A transformer without a fan is cooled by air that rises through ducts between its windings. Spacers keep these ducts open.

- Each duct is 10 mm deep and 420 mm high, between flat faces 90 mm wide. Spacers stand upright in it, up to 44 mm apart.
- Foil, paper or paper-covered strip is drawn tight over them during winding, and must not be cut.
- In a short circuit the windings press on the duct with an estimated ½ x 1.26e-6 x (6,800 A x 30 turns x 1.65 / 0.396 m)² = 0.46 MPa at the first peak.
- They touch live foil and work at up to 190 °C.
- They should take little of the air's passage.
- There are 18 in a coil and three coils in a unit; at 2,000 units a year that makes 108,000.

With 108,000 a year, the spacer should need one cut and nothing else. It is a stock dogbone profile of pultruded GRP, sawn to the coil's 420 mm. GRP insulates, and a high-temperature resin suits it to 190 °C.

The section is 10 mm deep, to set the duct, and 8 mm wide. Two flat faces bear on the windings, where a round rod would touch along a line. Their edges have a 1 mm radius for the taut foil and paper.

Between the faces the stick narrows to 4 mm. This takes away about a fifth of the section and gives the room to the air. The waist is still strong enough: a stick carries a strip of winding up to 44 mm wide, so the stress there is 0.46 x 44 / 4 = 5.1 MPa, in compression.

CAD program (build123d, mm):

```python
"""Duct stick."""

from build123d import *

LAYER_TURNS = (32, 32, 32, 30)  # HV, with a duct after the second layer
TURN_PITCH = 12
DUCT = 10
STICK_W = 8
LAYER_PITCHES = [turns + 1 for turns in LAYER_TURNS]  # a helix takes one pitch more than its turns
WINDING_H, PACKING_H = LAYER_PITCHES[0] * TURN_PITCH, TURN_PITCH
COIL_H = WINDING_H + 2 * PACKING_H


def dogbone(width, height):
    """A pultruded stick's section, waisted between its two bearing faces."""
    with BuildSketch() as section:
        RectangleRounded(width, height, width / 8)
        with GridLocations(1.25 * width, 0, 2, 1):
            Circle(0.3 * height, mode=Mode.SUBTRACT)
    return section.sketch


with BuildPart() as stick:
    extrude(dogbone(STICK_W, DUCT), COIL_H / 2, both=True)

result = stick.part
```
